The right-hand water tank of a floor robot needs an outer face that completes the body's rear corner. The body is 400 mm square with corners of radius 85, and its sides lean in by 0.6 degrees toward the rear. Measured from the centre plane, the rear plane and the floor, the shell's opening runs from the centre round the corner to 95 mm ahead of the rear plane. It is centred at height 216, 136.3 mm high at its forward end and 138.1 at the rear. The ABS tub's back wall stands 5.5 mm inside the rear plane at its rim, at height 279, and is plain above height 197.3. Its side wall stands 175 from the centre plane at the rim. Both lean in by 0.6 degrees toward the tub's foot. A latch 80.3 mm wide at its foot and 79.9 at its top, centred 61.25 from the centre plane, rises to height 172.5 and is worked from outside. Its upper corners are rounded to 3. Hirers knock this corner. 1,500 are made each year.

The face is a curved ABS panel, 2.5 mm thick, that follows the body round the corner. ABS matches the tub, so the two can be hot-plate welded without screws in a wet tank.

Three upright ribs, 1.6 mm thick, bridge the gap to the tub's back wall, which grows from 3 mm at their tops to 3.8 at their feet. They start at height 199.5, where the wall is plain, and their ends are the weld faces. Thin ribs also leave few sink marks outside. The weld takes some 0.5 mm each from rib and wall, so the ribs are 1 mm longer than the gap. If they ended on the tub's wall, the weld would set the panel 1 mm too far forward, more than its 0.6 mm seam.

Beyond the last rib, 108 from the centre plane, some 145 mm of the panel run round the corner that hirers knock. Left free, the forward edge would give about 1.5 mm per newton ((0.785 R³ + 2aR²)/EI, with R = 84 mm, a = 10 mm of flat side ahead of the bend, E = 2,300 MPa and I = 177 mm⁴), and a knock could drive it in behind the shell. So a block of solid rubber, 20 mm long and from height 160 to 270, is glued inside that edge before the panel is welded on. The block is a piece of its own, which the program doesn't draw. It is some 21 mm thick, and ends 0.5 mm off the tub's side wall. With rubber of 60 Shore A, some 3.6 MPa, it gives 1 mm under some 380 N (3.6 × 20 × 110 / 21). Moulded ribs so long in the draw would be thicker than the panel at their rear, and sink outside. The tub then takes the knock.

The outline stays 0.6 mm inside the shell's opening and widens toward the rear with it, so the tank frees itself as soon as it moves. The body's own lean of 0.6 degrees lets the panel leave its mould straight to the rear, with no slide for the side wall.

The cut-out for the latch is 81.5 mm wide and reaches up to height 173, which leaves 0.6 mm at each side and 0.5 above the raised latch. Its upper corners have radius 3 like the latch's, which leaves 0.5 there too. Radius 5 would leave only 0.05, less than the mouldings vary. The grip's edges and the seam at the middle are rounded to 1 mm for the fingers.

The part in CadQuery (millimetres):

```python
"""Right tank face. x runs forward from the body's middle, 200 ahead of the rear plane; y runs to the left from the centre plane, z up from the floor.
It is drawn as the left face, and mirrored at the end. The rubber block glued inside its forward edge is a piece of its own."""

from math import radians, tan
import cadquery as cq

DRAFT = 0.6  # on moulded walls
SEAM = 0.6  # between neighbouring covers
HALF = 200
CORNER = 85
THIN = 2.5
SKIRT_Z = 24
SHELL_Z = 337
BLEND = 1
MELT = 1  # what the hot-plate weld takes from rib and wall together
TANK_Z, TANK_END, TANK_R = (148, 284), -105.5, 8
GRIP_Y = (20.5, 102)
GRIP_Z = 173
TUB_X, TUB_RIM = -194.5, 279
LATCH_LIFT = 7.5
LATCH_FOOT = (153, 186)
NICHE_Z = LATCH_FOOT[1] + LATCH_LIFT
LATCH_MID = sum(GRIP_Y) / 2


def plan(inset=0):
    """The body from above. Its sides lean in forward and aft of the middle, so that its covers leave their moulds."""
    half = HALF - inset
    end = half * (1 - tan(radians(DRAFT)))
    points = [(0, -half), (half, -end), (half, end), (0, half), (-half, end), (-half, -end), (0, -half)]
    return cq.Sketch().polygon(points).vertices("<X or >X").fillet(CORNER - inset)


def skin(wall, low=SKIRT_Z, high=SHELL_Z - SEAM / 2):
    base = cq.Workplane("XY", origin=(0, 0, low))
    outer = base.placeSketch(plan()).extrude(high - low)
    inner = base.placeSketch(plan(wall)).extrude(high - low)
    return outer.cut(inner)


def tank_opening():
    """It widens toward the rear, for the mould."""
    middle, half = sum(TANK_Z) / 2, (TANK_Z[1] - TANK_Z[0]) / 2
    wide, narrow = (half + (TANK_END / 2 - HALF / 2 - x) * tan(radians(0.55)) for x in (-HALF - 20, TANK_END))
    return (
        cq.Workplane("XZ", origin=(0, SEAM, 0))
        .polyline([(-HALF - 20, middle - wide), (TANK_END, middle - narrow), (TANK_END, middle + narrow), (-HALF - 20, middle + wide)])
        .close()
        .extrude(-(HALF + 1 - SEAM))
        .edges("|Y and >X")
        .fillet(TANK_R)
    )


def weld_rib(y):
    """Its free edge follows the drafted wall of the tub."""
    low, high = NICHE_Z + 6, TUB_RIM - 4
    x_low, x_high = (TUB_X + MELT + (TUB_RIM - z) * tan(radians(DRAFT)) for z in (low, high))
    return (
        cq.Workplane("XZ", origin=(0, y, 0))
        .polyline([(-HALF + THIN, low), (x_low, low), (x_high, high), (-HALF + THIN, high)])
        .close()
        .extrude(0.8, both=True)
    )


grip_low = TANK_Z[0] - 10
grip = (
    cq.Workplane("YZ", origin=(-HALF - 1, LATCH_MID, (grip_low + GRIP_Z) / 2))
    .rect(GRIP_Y[1] - GRIP_Y[0], GRIP_Z - grip_low)
    .extrude(11)
    .edges("|X")
    .fillet(3)  # its corners match the latch's
)

part = (
    skin(THIN)
    .intersect(tank_opening())
    .cut(grip)
    .edges(cq.selectors.BoxSelector((-HALF - 0.1, 0, TANK_Z[0] + 1), (-HALF + 0.1, GRIP_Y[1] + 1, TANK_Z[1] - 1)))
    .fillet(BLEND)  # the middle seam and the grip
)

for y in (14, LATCH_MID, 108):
    part = part.union(weld_rib(y))  # weld ribs

result = part.mirror("XZ")
```
